One of two mirrored gripper jaws on a desk robot arm, this one is driven and passes half its torque on to the other, whose axis is 27 mm away and which must swing equally, 40° from shut. The drive is an 18-tooth pinion, module 1.5, 40.5 mm from the jaw's axis, in a pocket from the palm's underside to 8 mm above it, with 80 N on a tooth at stall. The jaw hangs just below the palm on a 4.95 mm sleeve, between a 9 mm collar and a 7 mm washer with a 5.7 mm screw head that must not scrape the desk; its partner works at the same level, the palm's front is 58 mm ahead of the axis, and faced with 2 mm silicone the jaws must hold round cups of 60 mm with up to 12 N each, about 91 mm ahead of the axis, 30 sets a year.

Finger, gear to the partner and driven sector are one solid PLA print, so no joint has to carry the torque.

- The 36-tooth sector gives 2:1. Six teeth cover its 40° swing. It is 7.5 mm thick and starts 0.5 mm above the finger's level, so it passes over the partner.
- The hub has five teeth of an 18-tooth wheel, whose 27 mm pitch circle suits equal jaws 27 mm apart.
- The finger is 7 mm thick and 8 to 10 mm wide, and narrows to 5 mm at the pad. At 12 N that neck sees 12 × 28 / 29 = about 12 MPa.
- The pad runs from 63 to 96 mm and is 16 mm high. Its face bends inward at 82 mm, so the tips reach past a 60 mm cup's widest point and draw it against the palm.
- A 2 mm heel lets washer and screw head sink into a well. This is 2.5 mm deep, 0.35 more than they need, because its ceiling prints on support and sags by about 0.25.
- The eye is reamed to 5 mm after printing, for it has only 0.05 mm of play on its sleeve and would bind as printed.

The part in CadQuery (millimetres):

```python
"""Far jaw, the driven one, drawn shut; the near jaw is its partner.

Origin on the jaw's axis, at the finger's underside, 7.5 mm below the palm's. The finger points to -x; the partner lies toward -y.
"""

from math import atan2, cos, degrees, hypot, radians, sin, sqrt
import cadquery as cq

LEAD_IN = 0.4
GAP = 0.5  # between links that pass each other
SLEEVE_EDGE = 0.3
COLLAR_RIM = 2
MODULE, PRESSURE_ANGLE, BACKLASH, ROOT_FILLET = 1.5, 20, 0.3, 0.6
JAW_TEETH, PINION_TEETH, SECTOR_TEETH = 18, 18, 36
JAW_SPAN = (-1, 3)
SECTOR_SPAN = (-1, 4)
JAW_Y = MODULE * JAW_TEETH / 2
PINION_REACH = sqrt((MODULE * (PINION_TEETH + SECTOR_TEETH) / 2) ** 2 - JAW_Y**2)
MESH_ANGLE = 180 + degrees(atan2(JAW_Y, PINION_REACH))  # from the far jaw's pivot to the pinion
JAW_T, PAD_H, PAD_TIP_R = 7, 16, 0.8
HEEL_T, HEEL_R, HEEL_TIP, HEEL_TIP_R = 2, 11, (25, -5), 3  # the plate under each jaw's hub
FINGER_OUTSIDE, FINGER_INSIDE = [(0, 5.5), (40, 8.5), (54, 5.5)], [(51, -2), (39, 0), (0, -4.5)]  # forward, outward
PAD_BACK, PAD_FACE = [(63, 1), (82, -1), (96, -8.4)], [(96, -11.4), (82, -5), (63, -4)]  # the tip hooks in past the widest part of a round load
GEAR_T, GEAR_ROOM, PIVOT_BOSS_R, SECTOR_BACK, SECTOR_BACK_R = 7.5, 0.7, 5.5, 175, 20
JAW_EYE_D = 5
COLLAR_POCKET = 0.6
JAW_SCREW_WELL = (7.6, 2.25)
SUPPORT_SAG = 0.25  # the ceiling of the screw's well is printed on support and hangs so much low; the well is that much deeper, so that the jaw keeps its end play


def polar(r, angle, start=(0, 0)):
    return (start[0] + r * cos(radians(angle)), start[1] + r * sin(radians(angle)))


def level(z):
    return cq.Workplane("XY", origin=(0, 0, z))


def rims(body, d):
    """The circular edges of that diameter."""
    return body.edges("%CIRCLE").filter(lambda e: abs(2 * e.radius() - d) < 1e-4)


def taper(plane, a, ra, b, rb):
    """Two circles and the straight flanks that touch both."""
    along, lean = degrees(atan2(b[1] - a[1], b[0] - a[0])), (ra - rb) / hypot(b[0] - a[0], b[1] - a[1])
    turn = degrees(atan2(sqrt(1 - lean**2), lean))
    return (
        plane.moveTo(*polar(ra, along + turn, a))
        .threePointArc(polar(-ra, along, a), polar(ra, along - turn, a))
        .lineTo(*polar(rb, along - turn, b))
        .threePointArc(polar(rb, along, b), polar(rb, along + turn, b))
        .close()
    )


def gear(plane, teeth, first, span):
    """The sector of an involute wheel from one tooth to another, counted from the tooth at the angle first."""
    pitch_r, step = MODULE * teeth / 2, 360 / teeth
    base_r, root_r, tip_r = pitch_r * cos(radians(PRESSURE_ANGLE)), pitch_r - 1.25 * MODULE, pitch_r + MODULE
    roll = lambda r: (t := sqrt(max((r / base_r) ** 2 - 1, 0))) - atan2(t, 1)
    half = lambda r: step / 4 + degrees(roll(pitch_r) - roll(r) - BACKLASH / 4 / pitch_r)
    foot_r = sqrt(root_r**2 + 2 * root_r * ROOT_FILLET)  # where the root's fillet meets the flank
    toe = half(foot_r) + degrees(atan2(ROOT_FILLET, foot_r))  # where it meets the root circle
    flank_r = max(base_r, foot_r)
    angles = [first + k * step for k in range(span[0], span[1] + 1)]
    wheel = plane.moveTo(0, 0)
    for a in angles:
        at = lambda r, side: polar(r, a + side * half(r))
        if a == angles[0]:
            wheel = wheel.lineTo(*at(foot_r, -1))
        else:
            wheel = wheel.radiusArc(at(foot_r, -1), ROOT_FILLET)
        if base_r > foot_r:
            wheel = wheel.lineTo(*at(base_r, -1))
        wheel = (
            wheel.threePointArc(at(pitch_r, -1), at(tip_r, -1))
            .threePointArc(polar(tip_r, a), at(tip_r, 1))
            .threePointArc(at(pitch_r, 1), at(flank_r, 1))
        )
        if base_r > foot_r:
            wheel = wheel.lineTo(*at(foot_r, 1))
        if a != angles[-1]:
            wheel = wheel.radiusArc(polar(root_r, a + toe), ROOT_FILLET).threePointArc(
                polar(root_r, a + step / 2), polar(root_r, a + step - toe)
            )
    return wheel.close()


laid = lambda points: [(-forward, outward) for forward, outward in points]

finger = (
    level(0)
    .polyline(laid(FINGER_OUTSIDE + PAD_BACK + PAD_FACE + FINGER_INSIDE))
    .close()
    .extrude(JAW_T)
    .clean()
)
finger = finger.edges("|Z").filter(lambda e: -PAD_FACE[-1][0] + 1 < e.Center().x < -1).fillet(12)

hub = (
    level(-HEEL_T)
    .circle(MODULE * (JAW_TEETH / 2 - 1.25))
    .extrude(HEEL_T + JAW_T)
    .union(gear(level(-HEEL_T), JAW_TEETH, 270 + 180 / JAW_TEETH, JAW_SPAN).extrude(HEEL_T + JAW_T))
)
blank = finger.union(hub)

pad = level(0).polyline(laid(PAD_BACK + PAD_FACE)).close().extrude(PAD_H)
jaw = blank.union(pad).edges("|Z").edges("<X").fillet(PAD_TIP_R)
jaw = jaw.union(taper(level(0), (0, 0), HEEL_R, laid([HEEL_TIP])[0], HEEL_TIP_R).extrude(-HEEL_T))

# The sector stands GAP above the near jaw
above = level(JAW_T + GAP)
sector = (
    gear(above, SECTOR_TEETH, MESH_ANGLE + 180 / SECTOR_TEETH, SECTOR_SPAN)
    .extrude(GEAR_T)
    .union(
        level(JAW_T + GAP)
        .polyline(
            [
                (0, 0),
                polar(SECTOR_BACK_R, SECTOR_BACK),
                polar(MODULE * (SECTOR_TEETH / 2 - 1.25), MESH_ANGLE - 180 / SECTOR_TEETH),
            ]
        )
        .close()
        .extrude(GEAR_T)
    )
    .cut(level(JAW_T + GAP).circle(PIVOT_BOSS_R + GEAR_ROOM).extrude(GEAR_T))
)
# Where the sector lies over the finger and hub, the gap is filled
web = sector.translate((0, 0, -GAP)).intersect(blank.translate((0, 0, GAP)))
jaw = jaw.union(web).union(sector)

jaw = (
    jaw.copyWorkplane(level(JAW_T))
    .pushPoints([(0, 0)])
    .cboreHole(JAW_EYE_D, JAW_EYE_D + 2 * (COLLAR_RIM + LEAD_IN), COLLAR_POCKET)
)
# The pivot's screw is sunk, so that the pads come down to 2 mm above the desk
jaw = jaw.cut(level(-HEEL_T).circle(JAW_SCREW_WELL[0] / 2).extrude(JAW_SCREW_WELL[1] + SUPPORT_SAG))
jaw = rims(jaw, JAW_EYE_D).edges(">Z").chamfer(SLEEVE_EDGE)

result = jaw
```
